Two threaded jaws must grip a 6.35 mm screw hard enough to turn it by friction, yet let it slip when a knob is turned by hand. Design the spring that presses them together.
- Force: 35 N on each jaw, toward the screw axis.
- The jaws are 7 mm high and rounded outside to 4.9 mm radius about the axis. Each has a vee groove with its corner 0.8 mm past the axis toward the tail and 4.2 mm to the side.
- The jaw unit's tail blocks one side; the spring can only wrap round the other.
- The housing's inner wall is at 6.2 mm radius, and 10.9 mm of height is free.
- It goes on once the jaws are on the screw, along the screw axis, and must stay seated while the jaws shake at up to 2 kHz.
- 1,200 a year, with no stamping die.

A C-shaped clip fits the 1.3 mm between jaws and housing. It is laser-cut from 301 spring strip, 0.4 mm thick, and bent, so it needs no die.

On the jaws the back opens to about 5.4 mm inner radius. The vees hold its middle 5.2 mm from the axis, so it clears the jaws by at least 0.3 mm and the housing by at least 0.4 mm. Each arm ends in a hook that turns inward and sets its edge in the jaw's vee, so shaking cannot walk it round the jaws. Along the screw the vee is open, but there the housing leaves the clip only 0.9 mm of play. The hooks press almost on the screw's diameter, so the jaws close squarely. Their inner radius is 1.6 mm, four thicknesses, to bend hard strip without cracking.

The middle of the back is the most stressed. 35 N at a lever of 6.2 mm, over a section modulus of 10 × 0.4²/6 mm³, is about 810 MPa. That is why the strip is 10 mm wide and uses most of the free height; at the jaws' own 7 mm it would be 1,160 MPa.

The program draws the clip free, bent further closed than it sits on the jaws. With its back bent to 5.4 mm from the start, the hooks' edges would be 8.3 mm apart and the vees' corners 8.4 mm, so it would press with only about 4 N. 35 N takes 2 × 35 × 175/(180,000 × 10 × 0.4³/12), or about 1.3 mm, of opening; 175 mm³ is the square of the lever, summed along half the strip, and 180,000 MPa is the modulus of hard 301. So the back runs about 13° further round on the same length of strip, at 4.9 mm inner radius, which leaves 7.1 mm between the hooks' edges when free. They are spread by the 1.3 mm to slide the clip on along the vees.

The part in FreeCAD (millimetres):

```python
"""Clamp spring, drawn free; the jaws hold its hooks 1.3 mm further open."""

import math

import FreeCAD as App
import Part
from FreeCAD import Vector

CLIP_T = 0.4
CLIP_W = 10
CLIP_R = 4.9  # opens to about 5.4 on the jaws
CLIP_ARC = 70.5  # half the back; about 64 on the jaws
CLIP_FLAT = 0.5
HOOK_R = 1.6
HOOK_ARC = 71
HOOK_L = 0.9


def polar(r, angle):
    """Vector of length r at an angle in degrees from +x."""
    a = math.radians(angle)
    return Vector(r * math.cos(a), r * math.sin(a), 0)


def clip_points(d):
    """Points along half the clamp spring, from its back to its tip, d out from its inner face."""
    a = 180 - CLIP_ARC
    b = a - HOOK_ARC
    flat = polar(CLIP_FLAT, a - 90)
    hook = polar(CLIP_R - HOOK_R, a) + flat  # centre of the hook's bend
    back_end = polar(CLIP_R + d, a)
    hook_end = hook + polar(HOOK_R + d, b)
    return [
        back_end,
        back_end + flat,
        hook + polar(HOOK_R + d, (a + b) / 2),
        hook_end,
        hook_end + polar(HOOK_L, b - 90),
    ]


def mirrored(points):
    """The same points on the other half."""
    return [Vector(p.x, -p.y, p.z) for p in points]


def clip_edges(p):
    """Line, arc and line through five points, from either end."""
    return [
        Part.LineSegment(p[0], p[1]).toShape(),
        Part.Arc(p[1], p[2], p[3]).toShape(),
        Part.LineSegment(p[3], p[4]).toShape(),
    ]


inner = clip_points(0)
outer = clip_points(CLIP_T)
inner_low = mirrored(inner)
outer_low = mirrored(outer)

# once around the profile, with the back in one arc across both halves
edges = clip_edges(inner)
edges.append(Part.LineSegment(inner[4], outer[4]).toShape())
edges += clip_edges(outer[::-1])
edges.append(Part.Arc(outer[0], Vector(-CLIP_R - CLIP_T, 0, 0), outer_low[0]).toShape())
edges += clip_edges(outer_low)
edges.append(Part.LineSegment(outer_low[4], inner_low[4]).toShape())
edges += clip_edges(inner_low[::-1])
edges.append(Part.Arc(inner_low[0], Vector(-CLIP_R, 0, 0), inner[0]).toShape())

profile = Part.Face(Part.Wire(edges))
profile.translate(Vector(0, 0, -CLIP_W / 2))

result = profile.extrude(Vector(0, 0, CLIP_W))
Part.show(result)
```
